Close the back of a battery module, 312 mm high, between two corner posts 588 mm apart. Heights run from the module's underside, widths from its centre.

- The posts' inner faces run 18 mm forward from the cabinet's rear. The floor's rear flange, up to 36 mm high, fixes your inner face 7.5 mm ahead of that rear. Nothing may stand out behind the posts.
- M5 screws hold the lid's flange and earthing strips at ±90 and ±260 mm, 12 and 300 mm up. Flange, washer and head stack 5.8 mm.
- The 1.5 mm lid lies flush with the module's top. Its grommets, 116 mm long at ±95 mm, hang 2.5 mm below its sheet and must slide back to 3.5 mm from your outer face.
- A cable bridge ends in two tongues, 14 x 1.2 mm, 81.5 and 33.5 mm left of centre seen from the front, undersides 238.8 mm up.

Cells lose about 125 W and may vent gas, which must leave here. No opening may pass a 12.5 mm ball. 20,000 a year; no large press.

This is a shallow pan of 1.5 mm DC01 steel, laser-cut, folded and powder-coated, as there is no press for a panel of this size.

Its side flanges are 15 mm deep and overlap the posts by 12 mm. The fold's radius takes 3 mm of that, and the 9 mm left flat is too narrow for sound spot welds in 1.5 mm sheet, which want about 15 mm. A deeper flange would not help, as the posts end there. Short TIG welds must hold the wall instead, laid from behind in the groove between fold and post before coating. The outer face lies 6 mm inside the cabinet's rear, so the 5.8 mm stack of flange, washer and screw head stays within it. Eight 6.4 mm holes take M5 clinch nuts, because 1.5 mm sheet is too thin to tap.

Lips 8 mm deep stiffen the top and bottom edges. The wall is 310.5 mm high, so the lid rests on the upper lip. That lip would stop the grommets as the lid slides back, so it is cut away over 120 mm behind each, 3.2 mm deep.

Warm air and gas leave by 28 upright slots, 14 of 50 mm and 14 of 70 mm, about 130 cm2 in all. At 8 mm wide they keep out the 12.5 mm ball. Two slots of 15.5 x 1.8 mm hold the bridge's tongues.

CAD program (FreeCAD, mm):

```python
"""Rear wall. Shallow pan between the rear posts. Its outside lies on y = 0"""

import FreeCAD as App
import Part
from FreeCAD import Vector

WIDTH = 650
MODULE_H = 312
SHEET = 1.5
RELIEF = 4  # corner relief, from the outside of a fold
POST_W = 31
LAP = 15
OPENING = WIDTH - 2 * POST_W
REAR_LIP = 8
REAR_SCREW_X, REAR_SCREW_EDGE = (-260, -90, 90, 260), 12
LIP_NOTCH = 3.2  # the rear wall's top lip is cut away behind each grommet, so that the lid slides back
GAS_SLOT, GAS_X, GAS_PITCH, GAS_SLOTS = 8, 196, 24, 7  # four groups of slots in a rear wall let heat and vent gas out
GAS_ROWS = {80: 50, 245: 70}  # height of the middle: length
ENTRY_L = 120
ENTRY_X = 95
SHUNT_PITCH = 60
B_MINUS_X = -145
P_PLUS_X = -30
P_MINUS_X = B_MINUS_X + SHUNT_PITCH
SPAN_X = (P_MINUS_X + P_PLUS_X) / 2
SPAN_T = 1.2
SPAN_Z = 240
TONGUE_X = (SPAN_X - 24, SPAN_X + 24)
TONGUE_SLOT = (15.5, 1.8)
CLINCH = {3: (4.2, 6.3, 1.5), 4: (5.4, 7.9, 2), 5: (6.4, 8.7, 2), 6: (8.7, 11, 4)}  # hole, body, height


def folded(points, t, along):
    """Channel of sheet with two square bends of radius t. The four points lie on its outside."""
    a, b, c, d = points
    lip = (a - b).normalize() * t
    web = (c - b).normalize() * t
    inner_b, inner_c = b + lip + web, c + lip - web
    profile = Part.makePolygon([a, b, c, d, d - web, inner_c, inner_b, a + web, a])
    channel = Part.Face(profile).extrude(along)
    for corners, r in (((b, c), 2 * t), ((inner_b, inner_c), t)):
        middles = [p + along * 0.5 for p in corners]
        edges = [e for e in channel.Edges if any((e.CenterOfMass - m).Length < 1e-4 for m in middles)]
        channel = channel.makeFillet(r, edges)
    return channel


def upright_slot(u, z, length, width):
    """A slot through the wall, around its middle."""
    r = width / 2
    top, bottom = z + length / 2 - r, z - length / 2 + r
    wire = Part.Wire([
        Part.LineSegment(Vector(u + r, 0, bottom), Vector(u + r, 0, top)).toShape(),
        Part.Arc(Vector(u + r, 0, top), Vector(u, 0, top + r), Vector(u - r, 0, top)).toShape(),
        Part.LineSegment(Vector(u - r, 0, top), Vector(u - r, 0, bottom)).toShape(),
        Part.Arc(Vector(u - r, 0, bottom), Vector(u, 0, bottom - r), Vector(u + r, 0, bottom)).toShape(),
    ])
    return Part.Face(wire).extrude(Vector(0, -SHEET, 0))


x, h = OPENING / 2, MODULE_H - SHEET
sides = folded(
    [Vector(x, -LAP, RELIEF), Vector(x, 0, RELIEF), Vector(-x, 0, RELIEF), Vector(-x, -LAP, RELIEF)],
    SHEET,
    Vector(0, 0, h - 2 * RELIEF),
)
end = -x + RELIEF
lips = folded(
    [Vector(end, -REAR_LIP, 0), Vector(end, 0, 0), Vector(end, 0, h), Vector(end, -REAR_LIP, h)],
    SHEET,
    Vector(2 * (x - RELIEF), 0, 0),
)
wall = sides.fuse(lips).removeSplitter()

cuts = []
nuts = [(u, z) for u in REAR_SCREW_X for z in (REAR_SCREW_EDGE, MODULE_H - REAR_SCREW_EDGE)]
for u, z in nuts:
    cuts.append(Part.makeCylinder(CLINCH[5][0] / 2, SHEET, Vector(u, 0, z), Vector(0, -1, 0)))
for u in (-ENTRY_X, ENTRY_X):
    corner = Vector(u - ENTRY_L / 2, -1.5 * REAR_LIP, h - LIP_NOTCH)
    cuts.append(Part.makeBox(ENTRY_L, 2 * REAR_LIP, 2 * LIP_NOTCH, corner))
for z, length in GAS_ROWS.items():
    for middle in (-GAS_X, GAS_X):
        for i in range(GAS_SLOTS):
            u = middle + (i - (GAS_SLOTS - 1) / 2) * GAS_PITCH
            cuts.append(upright_slot(u, z, length, GAS_SLOT))
for u in TONGUE_X:
    corner = Vector(u - TONGUE_SLOT[0] / 2, -SHEET, SPAN_Z - SPAN_T)
    cuts.append(Part.makeBox(TONGUE_SLOT[0], SHEET, TONGUE_SLOT[1], corner))

result = wall.cut(cuts).removeSplitter()
Part.show(result)
```
